Closes the back of a benchtop robot's base and carries its sockets and fan. Datum: middle of the panel's foot on its outer face, seen from behind, x right, y up.

- It goes in between two columns 500 mm apart. Deck surface: y = 105.
- Frame ends, against the inner face: M4 threads at x = ±241, y = 44 and 72.
- Floor tray below: M4 screws come up at x = 150, -50 and -150, 12 mm inside the outer face.
- Deck covers, 2 mm thick: they lie over the panel's top edge and lap down its outer face to y = 86. M4 screws enter at x = ±90 and ±214, y = 93. Between the covers a gap 113 wide and 21 deep must be closed.
- Fan, 60 mm, holes 50 x 50: (90, 55).
- Mains inlet, 27.5 x 32, M3 screws ±20: (170, 40).
- Earth: an M4 weld stud on the inner face, at (205, 60), takes the panel's earth wire. Its joint needs bare steel under a 12 mm washer.
- Network socket, 16.5 x 14.5, screws ±14: (-80, 38).
- 25-way D-sub: (-150, 42). M16 safety socket: (-48, 42).
- 200 a year.

- **Process:** laser-cut and bent 1.5 mm steel, powder-coated. Nearly every feature is a cut-out, and the laser makes all of them in one setting.
- **Width:** 499 mm. With 0.07 mm of coat on each end it still passes between the columns with 0.4 mm a side.
- **Bottom flange:** 20 mm deep and 410 wide, with 5.4 mm holes for clinch nuts, so the tray's screws find a thread in thin sheet. A relief at each end of the bend keeps it from tearing into the face.
- **Top tab:** only the middle 112 mm is folded inward, at deck height, and closes the gap between the covers. The rest of the face stops 4 mm lower.
- **Deck screws:** four more 5.4 mm holes for clinch nuts, since the covers are removed for service.
- **Fan grille:** seven slots 4 mm wide, cut straight into the panel. They open about half of the fan's 57 mm bore and save a separate guard.
- **Earth:** the panel carries the mains inlet, so a loose wire could make it live. The earth stud, which the model leaves out, is welded on before coating. The steel round it is masked, and so are the faces at the frame and cover screws, which bond those parts.

The model, in CadQuery:

```python
"""Rear panel."""

import math
import cadquery as cq

SIDES = (1, -1)
CLEAR = {3: 3.4, 4: 4.5, 5: 5.5, 6: 6.6, 8: 9}  # ISO 273, medium
CLINCH_HOLE = {3: 4.2, 4: 5.4}

BASE_W, BASE_D = 500, 520
FLOOR_Z, DECK_Z = 20, 125  # underside and top of the base
SHEET = 1.5
BEND_R = 1.5
SIDE_PORT_IN, SIDE_PORTS_Z = 9, (64, 92)  # screw ports for the rear panel
RIM_WALL = 2
DECK_GAP_X, DECK_EDGE_X = 56.5, BASE_W / 2 - RIM_WALL - 0.5  # inner and outer edge of a deck half
DECK_MID_X = (DECK_EDGE_X + DECK_GAP_X) / 2
DECK_SCREW_X = 62
DECK_SCREW_DROP = 12
TRAY_END_X = (-150, 50, 150)
TRAY_REAR_Y = 508
REAR_W = BASE_W - 1  # the rear panel goes in between the columns
REAR_FLANGE_W, REAR_FLANGE_D = 410, 20
REAR_TAB_W = 2 * DECK_GAP_X - 1  # closes the gap in the deck behind the bed
RELIEF_W = 1.5
RELIEF_D = 4
DSUB = {9: (25, 16.9), 15: (33.3, 25.2), 25: (47, 38.9)}  # IEC 60807-3: screw spacing, shell width
DSUB_TAPER = 10
DSUB_R = 2
DSUB_CUT_MORE, DSUB_CUT_H = 3.6, 11.4  # the standard cut-outs for rear mounting, 20.5, 28.8 and 42.5 wide, let the plug's shell in
INLET_AT, INLET_CUT, INLET_SCREW_X = (170, 40), (27.5, 32), 20  # IEC 60320 C14; seen from behind, from the middle of the panel's foot
FAN_AT = (90, 55)
FAN_HOLES = 50
FAN_BORE = 57
GRILLE_PITCH = 7
GRILLE_SLOT = 4
NETWORK_AT = (-80, 38)
NETWORK_CUT = (16.5, 14.5)
NETWORK_SCREW_X = 14
IO_SOCKET_AT = (-150, 42)
SAFETY_AT = (-48, 42)
SAFETY_THREAD = 16
GRILLE = [(GRILLE_PITCH * k, round(2 * math.sqrt((FAN_BORE / 2) ** 2 - (GRILLE_PITCH * k) ** 2)) - 2) for k in range(-3, 4)]  # offset and length of each slot
FAN_SCREWS = [(a * FAN_HOLES / 2, b * FAN_HOLES / 2) for a in SIDES for b in SIDES]
# diameter and places of the holes in the face
REAR_HOLES = {
    "side member": (CLEAR[4], [(s * (BASE_W / 2 - SIDE_PORT_IN), z - FLOOR_Z) for s in SIDES for z in SIDE_PORTS_Z]),
    "fan": (CLEAR[5], [(FAN_AT[0] + x, FAN_AT[1] + y) for x, y in FAN_SCREWS]),
    "network socket": (CLEAR[3], [(NETWORK_AT[0] + s * NETWORK_SCREW_X, NETWORK_AT[1]) for s in SIDES]),
    "I/O socket": (CLEAR[3], [(IO_SOCKET_AT[0] + s * DSUB[25][0] / 2, IO_SOCKET_AT[1]) for s in SIDES]),
    "inlet": (CLINCH_HOLE[3], [(INLET_AT[0] + s * INLET_SCREW_X, INLET_AT[1]) for s in SIDES]),
    "safety socket": (SAFETY_THREAD + 0.2, [SAFETY_AT]),
    "deck nut": (CLINCH_HOLE[4], [(s * DECK_MID_X + k * DECK_SCREW_X, DECK_Z - FLOOR_Z - DECK_SCREW_DROP) for s in SIDES for k in SIDES]),
}
TRAY_NUTS = [(-x, TRAY_REAR_Y - BASE_D) for x in TRAY_END_X]  # in the bottom flange


def both_sides(half):
    """Corners on the side of +u, followed by their mirror images."""
    return half + [(-u, v) for u, v in reversed(half)]


def bent_flange(width):
    """Sheet with one square bend along X; its outer corner is the origin, and its legs go to +Y and -Z."""
    outer = BEND_R + SHEET
    return (
        cq.Workplane("YZ")
        .moveTo(0, -REAR_FLANGE_D)
        .lineTo(0, -outer)
        .tangentArcPoint((outer, 0), relative=False)
        .lineTo(RELIEF_D, 0)
        .lineTo(RELIEF_D, -SHEET)
        .lineTo(outer, -SHEET)
        .tangentArcPoint((SHEET, -outer), relative=False)
        .lineTo(SHEET, -REAR_FLANGE_D)
        .close()
        .extrude(width / 2, both=True)
    )


def rounded_cutout(size, radius, at):
    return cq.Sketch().rect(*size).vertices().fillet(radius).moved(cq.Location((*at, 0)))


def dsub_cutout(ways, at):
    """Its width is measured over the rounded corners."""
    tip = DSUB_R / math.tan(math.radians(45 - DSUB_TAPER / 2)) - DSUB_R
    half, high = (DSUB[ways][1] + DSUB_CUT_MORE) / 2 + tip, DSUB_CUT_H / 2
    lean = 2 * high * math.tan(math.radians(DSUB_TAPER))
    corners = both_sides([(half - lean, -high), (half, high)])
    return cq.Sketch().polygon(corners + corners[:1]).vertices().fillet(DSUB_R).moved(cq.Location((*at, 0)))


def flanged_face(width, height, flange_w):
    """The flat face of a panel above its bottom flange, with a relief at each end of the bend."""
    edge = flange_w / 2
    return both_sides([(edge, BEND_R + SHEET), (edge, RELIEF_D), (edge + RELIEF_W, RELIEF_D), (edge + RELIEF_W, 0), (width / 2, 0), (width / 2, height)])


panel = (
    cq.Workplane("XY")
    .polyline(flanged_face(REAR_W, DECK_Z - FLOOR_Z - RELIEF_D, REAR_FLANGE_W))
    .close()
    .extrude(-SHEET)
    .union(bent_flange(REAR_FLANGE_W))
    .union(bent_flange(REAR_TAB_W).mirror("XZ").translate((0, DECK_Z - FLOOR_Z, 0)))
)

for cutout in (
    rounded_cutout(INLET_CUT, 1.5, INLET_AT),
    rounded_cutout(NETWORK_CUT, 0.5, NETWORK_AT),
    dsub_cutout(25, IO_SOCKET_AT),
):
    panel = panel.cut(cq.Workplane("XY").placeSketch(cutout).extrude(-SHEET))

for x, length in GRILLE:
    slot = cq.Workplane("XY").pushPoints([(FAN_AT[0] + x, FAN_AT[1])]).slot2D(length, GRILLE_SLOT, 90).extrude(-SHEET)
    panel = panel.cut(slot)

for d, places in REAR_HOLES.values():
    panel = panel.cut(cq.Workplane("XY").pushPoints(places).circle(d / 2).extrude(-SHEET))

panel = panel.cut(cq.Workplane("XZ").pushPoints(TRAY_NUTS).circle(CLINCH_HOLE[4] / 2).extrude(-SHEET))

result = panel
```
